This shaft drives a wafer rotor directly at up to 2,800 rpm with 3.8 N·m at peak, and bears 2.5 kg·mm of imbalance 97 mm ahead of its nose; 200 a year run with their front end in damp gas. From the nose it carries seal sleeves of 30 mm bore to 46.5 mm, a 6206 bearing at 48–64 mm behind a circlip, a bonded magnet rotor of 32 mm bore at 86–126 mm, a 6205 at 150–165 mm, and a 24 mm bore cam with a set screw at 202 mm. The rotor's stem enters 30 mm deep, 21.95 mm thick for 8 mm and then 19.97 mm, with a 4 mm pin at 4 mm, which stands out on one side only, to 14.8 mm from the axis, and a 20.5 mm O-ring at 22 mm; its bolt pulls forward on a threaded retainer inserted from the tail, 12 mm thick in front and widening at 118° from 50 mm on to 15.75 mm.

The rotor must come off with one bolt from the front, so the shaft is hollow. The retainer goes in through a 16 mm bore from the tail, and the bolt draws it onto a 118° seat where the bore narrows to 12 mm.

In front, a 20 mm socket centres the stem and a 4.1 mm slot takes its pin. The socket's first 9 mm are 22 mm wide, so the O-ring passes the slot without touching it and seals deeper in.

Outside, a 37 mm shoulder stops the front bearing on one side and the magnet rotor on the other. Behind it the diameters fall from 32 to 25 and 24 mm, so magnet rotor, rear bearing and cam go on from the tail. A flat takes the cam's screw.

I turn it from 17-4PH, which resists damp and is hard enough for slot and seat. Imbalance gives 0.0025 × 293² = 215 N. At the circlip groove, 28.6 mm outside and 12 mm inside, that bends it with 215 × 144 / 2,225 = 14 MPa.

CAD program (CadQuery, mm):

```python
"""Motor shaft. The rotor's stem enters its socket and is driven by its slot; the cam's screw bears on its flat.
The origin is on the nose, with the tail toward -z. Depths count from the machine's front face, 238 ahead of the nose."""

import math
import cadquery as cq

STEM_PILOT = 20
STEM_END = 268
DRIVE_PIN = (4, 10)
DRIVE_PIN_DEPTH = 242
STEM_NECK, NECK_END, SOCKET_LEAD_IN = 22, 247, 3  # the socket's wider mouth lets the O-ring pass the drive slot untouched
SHAFT_NOSE, SHAFT_END, SHAFT_D, SHAFT_BORE, TAIL_D, TAIL_FLAT = 238, 455, 30, 16, 24, 1.2
FRONT_SHOULDER_D = 37
REAR_SHOULDER_D = 31
RETAINER_D = 12
CONE_DEPTH = 288
CONE_ANGLE = 118
CONE_SLOPE = 1 / math.tan(math.radians(CONE_ANGLE / 2)) / 2  # depth for each mm of diameter
SHAFT_BORE_DEPTH = CONE_DEPTH + CONE_SLOPE * (SHAFT_BORE - RETAINER_D)
CARTRIDGE_SPAN = (258, 286)
FRONT_BEARING = (30, 62, 16)
REAR_BEARING = (25, 52, 15)
FRONT_BEARING_DEPTH = CARTRIDGE_SPAN[1]
REAR_BEARING_DEPTH = 388
CIRCLIP = (28.6, 38, 1.5)
FRONT_SEAT_D, REAR_SEAT_D, SEAT_RELIEF = FRONT_BEARING[0] + 0.01, REAR_BEARING[0] + 0.01, (0.6, 2)  # k5; the relief's undersize and width
CIRCLIP_GROOVE_W = CIRCLIP[2] + 0.1
DRIVE_SLOT_W = DRIVE_PIN[0] + 0.1
FLAT_L = 12
SHOULDER_DEPTH, REAR_SEAT_END, SOCKET_END = FRONT_BEARING_DEPTH + FRONT_BEARING[2], REAR_BEARING_DEPTH + REAR_BEARING[2] + 1, STEM_END + 2
STACK_SPAN = (324, 364)
MAGNET_ROTOR = (32, 52.6)
CAM_SCREW_DEPTH = 440


def axial_section(front, *points):
    """(diameter, depth) round the section of a piece on the rotor's axis, whose origin lies at the depth front."""
    return cq.Workplane("XZ").polyline([(d / 2, front - depth) for d, depth in points]).close()


def drive_slot():
    return cq.Workplane("XZ").slot2D(2 * (DRIVE_PIN_DEPTH - SHAFT_NOSE + 1) + DRIVE_SLOT_W, DRIVE_SLOT_W, 90)


tail, groove, magnet_seat, (under, relief) = TAIL_D - 0.03, FRONT_BEARING_DEPTH - CIRCLIP_GROOVE_W, MAGNET_ROTOR[0] - 0.04, SEAT_RELIEF
nose = [(SHAFT_D - 1, SHAFT_NOSE), (SHAFT_D, SHAFT_NOSE + 1), (SHAFT_D, groove), (CIRCLIP[0], groove), (CIRCLIP[0], FRONT_BEARING_DEPTH), (FRONT_SEAT_D, FRONT_BEARING_DEPTH),
        (FRONT_SEAT_D, SHOULDER_DEPTH - relief), (FRONT_SEAT_D - under, SHOULDER_DEPTH - relief), (FRONT_SEAT_D - under, SHOULDER_DEPTH)]
middle = [(FRONT_SHOULDER_D, SHOULDER_DEPTH), (FRONT_SHOULDER_D, STACK_SPAN[0]), (magnet_seat, STACK_SPAN[0]), (magnet_seat, STACK_SPAN[1] + 2),
          (REAR_SHOULDER_D, STACK_SPAN[1] + 3), (REAR_SHOULDER_D, REAR_BEARING_DEPTH)]
rear = [(REAR_SEAT_D - under, REAR_BEARING_DEPTH), (REAR_SEAT_D - under, REAR_BEARING_DEPTH + relief), (REAR_SEAT_D, REAR_BEARING_DEPTH + relief), (REAR_SEAT_D, REAR_SEAT_END),
        (tail, REAR_SEAT_END + 1), (tail, SHAFT_END - 1), (tail - 1, SHAFT_END)]
bore = [(SHAFT_BORE, SHAFT_END), (SHAFT_BORE, SHAFT_BORE_DEPTH), (RETAINER_D, CONE_DEPTH), (RETAINER_D, SOCKET_END), (STEM_PILOT, SOCKET_END),
        (STEM_PILOT, NECK_END + SOCKET_LEAD_IN), (STEM_NECK, NECK_END), (STEM_NECK, SHAFT_NOSE + 1), (STEM_NECK + 1, SHAFT_NOSE)]

flat = (
    cq.Workplane("XY", origin=(0, TAIL_D / 2 - TAIL_FLAT, SHAFT_NOSE - CAM_SCREW_DEPTH))
    .box(TAIL_D, 3, FLAT_L, centered=(True, False, True))
)

result = (
    axial_section(SHAFT_NOSE, *nose, *middle, *rear, *bore)
    .revolve(360, (0, 0, 0), (0, 1, 0))
    .cut(drive_slot().extrude(-SHAFT_D))
    .cut(flat)
)
```
